A cabin door is held shut by a bar that turns on the pillar beside it, and the door needs a catch for that bar. Take the handle's axis at the pillar's outer face as datum, with a along the door and b out of the cabin. The bar's end reaches a 165. It lies between b -76 and -85.5, and swings in from above or below. The door begins at a 124, and its curved inner face lies close to b 0. In flight an 8 mm bolt, square to a and b, must also hold the door, at a 155, b -43. Suction and the seal push the door outward with up to 700 N at the catch. The bar slides on it at each closing. Two per aircraft make 120 a year.

The door pulls outward, so the catch has to reach behind the bar: a hook. Cut from one 9.53 mm plate of 6061-T6 that stands square to the door, it carries the load in its own plane and needs no bends.

The toe lies 0.2 mm behind the bar, is 12 mm deep and covers the bar's last 26 mm. The 700 N acts about 17 mm from the toe's root. Over a section modulus of 229 mm³ that gives 52 MPa, far below the alloy's yield. The neck is 18 mm wide and clears the bar's end by 4 mm.

The outer edge follows the door's inner face and is bonded to it over 98 mm. It starts at a 141, clear of the door's edge.

A 9 mm hole takes the flight bolt with 0.5 mm of play all round and at least 9.5 mm of metal beside it. Laser cutting makes hook, curve and hole in one setting. Paint finishes it, except on two faces that are masked: the toe's face toward the bar, where sliding would soon rub the paint off, and the bonded edge, where the glue would hold only to the paint. The toe's bare face is greased.

CAD program (CadQuery, mm):

```python
"""Front keeper."""

import math
import cadquery as cq

SIDE_T = 1.52
LUG_T = 9.53
BOND = 0.1
FUSELAGE_ROWS = [
    (0, 0, 615, 615, 615, 2.0), (100, 215, 425, 625, 845, 2.1), (400, 400, 320, 675, 1130, 2.3),
    (900, 540, 285, 780, 1432, 2.5), (1500, 610, 280, 900, 1658, 2.6), (2200, 625, 315, 1020, 1800, 2.7),
    (2950, 570, 432, 1110, 1778, 2.7), (3600, 455, 620, 1195, 1722, 2.6), (4200, 330, 838, 1265, 1670, 2.4),
    (4850, 220, 1058, 1320, 1612, 2.2), (5500, 135, 1245, 1360, 1532, 2.1), (5800, 75, 1325, 1375, 1455, 2.0),
    (5900, 0, 1380, 1380, 1380, 2.0)]
PILLAR_X = 1682
PILLAR_Z = 1090
LATCH_DEPTH = 76
LATCH_BAR = (330, 36)
LOCK_AT = (155, 43)
LOCK_BOLT = 8


def spread(first, last, count):
    return [first + (last - first) * k / count for k in range(count + 1)]


def root(f, low, high):
    """Where f changes its sign between low and high."""
    rising = f(low) < 0
    for _ in range(30):
        middle = (low + high) / 2
        low, high = (middle, high) if (f(middle) < 0) == rising else (low, middle)
    return (low + high) / 2


def fair(xs, ys):
    """The curve that a batten takes through the given points."""
    h = [b - a for a, b in zip(xs, xs[1:])]
    lean, load, bend = [0], [0], [0] * len(xs)
    for k in range(1, len(h)):
        pivot = 2 * (h[k - 1] + h[k]) - h[k - 1] * lean[-1]
        load.append((6 * ((ys[k + 1] - ys[k]) / h[k] - (ys[k] - ys[k - 1]) / h[k - 1]) - h[k - 1] * load[-1]) / pivot)
        lean.append(h[k] / pivot)
    for k in range(len(h) - 1, 0, -1):
        bend[k] = load[k] - lean[k] * bend[k + 1]

    def value(x):
        k = min(max(sum(a <= x for a in xs) - 1, 0), len(h) - 1)
        b = (x - xs[k]) / h[k]
        a = 1 - b
        return a * ys[k] + b * ys[k + 1] + ((a ** 3 - a) * bend[k] + (b ** 3 - b) * bend[k + 1]) * h[k] ** 2 / 6
    return value


class Hull:
    """A body along x with round ends. u runs from 0 to pi along it, v round it from the top over +y."""

    def __init__(self, rows):
        self.start, self.length = rows[0][0], rows[-1][0] - rows[0][0]
        self.curves = [fair([self.u(row[0]) for row in rows], column) for column in list(zip(*rows))[1:]]

    def row(self, u):
        return [curve(u) for curve in self.curves]

    def u(self, x):
        return math.acos(min(max(1 - 2 * (x - self.start) / self.length, -1), 1))

    def point(self, u, v):
        half, bottom, middle, top, n = self.row(u)
        s, c = math.sin(v), math.cos(v)
        r = (abs(s) ** n + abs(c) ** n) ** (-1 / n)
        return self.start + self.length * (1 - math.cos(u)) / 2, half * r * s, middle + (top - middle if c > 0 else middle - bottom) * r * c

    def normal(self, u, v, step=1e-4):
        a = [q - p for p, q in zip(self.point(u - step, v), self.point(u + step, v))]
        b = [q - p for p, q in zip(self.point(u, v - step), self.point(u, v + step))]
        n = (a[1] * b[2] - a[2] * b[1], a[2] * b[0] - a[0] * b[2], a[0] * b[1] - a[1] * b[0])
        return tuple(c / math.hypot(*n) for c in n)

    def locate(self, point):
        """u and v of the surface beside a point, and how far the point lies outside."""
        u = min(max(self.u(point[0]), 0.02), math.pi - 0.02)
        half, bottom, middle, top, _ = self.row(u)
        v = math.atan2(point[1] / half, (point[2] - middle) / (top - middle if point[2] > middle else middle - bottom))
        return u, v, sum((p - q) * n for p, q, n in zip(point, self.point(u, v), self.normal(u, v)))

    def outside(self, point):
        return self.locate(point)[2]

    def side(self, x, z, out=0):
        """The point on the +y side at x and z."""
        return x, root(lambda y: self.outside((x, y, z)) - out, 0, 2000), z

    def facing(self, point):
        return cq.Vector(*self.normal(*self.locate(point)[:2]))


FUSELAGE = Hull(FUSELAGE_ROWS)
FRAME_OUT = BOND + SIDE_T


def keeper_at():
    """The latch's place on the pillar; its x runs along the door and its y points out of the cabin."""
    spot = FUSELAGE.side(PILLAR_X, PILLAR_Z, FRAME_OUT)
    out = FUSELAGE.facing(spot)
    along = out * out.x - cq.Vector(1, 0, 0)
    return cq.Plane(origin=spot, xDir=along, normal=along.cross(out))


def door_inside(plane, a0, a1, thick=LUG_T):
    """What lies inside the door's frame, on a plate whose x runs along the door and whose y points out."""
    def reach(a):
        return min(
            root(lambda b: FUSELAGE.outside(plane.toWorldCoords((a, b, z)).toTuple()), -100, 300)
            for z in (-thick / 2, thick / 2))

    points = [(a, reach(a)) for a in spread(a0, a1, 16)]
    profile = cq.Workplane("XY").moveTo(*points[0])
    for middle, last in zip(points[1::2], points[2::2]):
        profile = profile.threePointArc(middle, last)
    return profile.lineTo(a1, -300).lineTo(a0, -300).close().extrude(thick, both=True)


def make_keeper():
    """The hook on a door that reaches behind the latch bar. The flight lock's bolt stands in its hole."""
    end, toe, cheek = LATCH_BAR[0] / 2 + 4, -LATCH_DEPTH - LUG_T - 0.2, -LOCK_AT[1] - 15
    return (
        cq.Workplane("XY")
        .polyline([
            (end - 28, 40), (end - 28, cheek), (end, cheek), (end, toe), (end - 30, toe),
            (end - 30, toe - 12), (end + 18, toe - 12), (end + 18, -45), (end + 70, -25), (end + 70, 40)])
        .close()
        .moveTo(LOCK_AT[0], -LOCK_AT[1])
        .circle((LOCK_BOLT + 1) / 2)
        .extrude(LUG_T / 2, both=True)
        .intersect(door_inside(keeper_at(), end - 40, end + 80))
    )


result = make_keeper()
```
